- Floor of a control cabinet on a rail cart; closes it below and carries it. 24 a year, dusty hall.
- Datum: middle of the outer edge; x across, y inward, mm.
- Below: end plate 1,300 wide along y = 0 to 9.5; channels at x = ±574 to ±650.
- Above: housing 1,350 wide, its inner foot reaching y = 217. M6 screws from above at (0, ±500; 203) and (0, ±440; 19).
- Fan (200, 75) and outlet filter (-228, 73): 76 bore, M4 on a 71.5 square.
- M20 glands from below: (350, 135), (30, 95), (78, 95), (-58, 95), (-14, 75), (-205, 145), (-315, 55), (-360, 95), (540, 95), (-174, 128). M12 glands: (±446, 55).
- M6 earth screws: (470, 145), (-150, 45).
- No loose nuts, above or below: on site, everything must come off with one tool from one side.

With no loose nuts allowed, every screw and gland needs its thread in the floor itself. That sets the thickness: 6.35 mm plate gives an M6 screw a full diameter of thread, and takes the M20 x 1.5 glands directly. Thin sheet would need welded or pressed nuts at every hole.

One laser-cut blank carries all the openings, so their positions come from one program; afterwards all but the two air openings are tapped. The plate measures 1,360 x 225 mm. It stands 5 mm outside the housing on each side and reaches 8 mm past its inner foot, so the housing lies fully on it. It also overlaps the channels and the end plate, to which it is welded.

Both air openings face down, so nothing drips into the cabinet. The corners have a 3 mm radius, and the three outer edges are ground back 0.3 mm because hands meet them.

The part in CadQuery (millimetres):

```python
"""Front floor.

The origin is the middle of the underside, 112.5 inward of the brief's datum; z is up.
The places of glands, air openings and earth screws are given from the cart's middle, 795 inward of that datum.
"""

import cadquery as cq

BEAM_T = 6.35
GLAND_D = 20
SMALL_GLAND_D = 12
FRAME_L = 1590
END_Y = FRAME_L / 2
FLOOR_W, FLOOR_D = 1360, 225
HOOD_D = 185
WALL_Y = END_Y - HOOD_D
HOOD_SCREWS = [(x, y) for y, xs in ((-18, (-500, 0, 500)), (HOOD_D - 19, (-440, 0, 440))) for x in xs]
FRONT_GLANDS = {"supply": (350, -660), "travel": (30, -700), "resistor": (78, -700), "deck": (-58, -700), "brakes": (-14, -720), "encoder": (-205, -650), "rear": (-315, -740), "stations": (-360, -700),
                "limit": (540, -700), "antenna": (-174, -667)}
BUMPER_GLANDS = {(s, e): (s * 446, e * 740) for e in (-1, 1) for s in (-1, 1)}  # by side and end
EARTH_AT = (470, -650)
STRAP_AT = (150, 750)
FAN_AT = (200, -720)
FAN_BORE = 76
FAN_PITCH = 71.5
OUTLET_AT = (-228, -722)
FAN_SCREWS, OUTLET_SCREWS = ([(x + a * FAN_PITCH / 2, y + b * FAN_PITCH / 2) for a in (-1, 1) for b in (-1, 1)] for x, y in (FAN_AT, OUTLET_AT))
SIDES = (-1, 1)

end = -1
openings = {GLAND_D: FRONT_GLANDS.values(), SMALL_GLAND_D: [BUMPER_GLANDS[s, end] for s in SIDES], 6: [EARTH_AT], FAN_BORE: [FAN_AT, OUTLET_AT], 4: [*FAN_SCREWS, *OUTLET_SCREWS]}

hood = [(x, end * (WALL_Y + y)) for x, y in HOOD_SCREWS]
floor = (
    cq.Workplane("XY")
    .box(FLOOR_W, FLOOR_D, BEAM_T, centered=(True, True, False))
    .edges("|Z")
    .fillet(3)
)
for d, spots in [(6, [*hood, [end * v for v in STRAP_AT]]), *openings.items()]:
    floor = (
        floor.faces(">Z")
        .workplane(origin=(0, 0, 0))
        .pushPoints([(x, y - end * (END_Y - FLOOR_D / 2)) for x, y in spots])
        .hole(d)
    )

result = floor
```
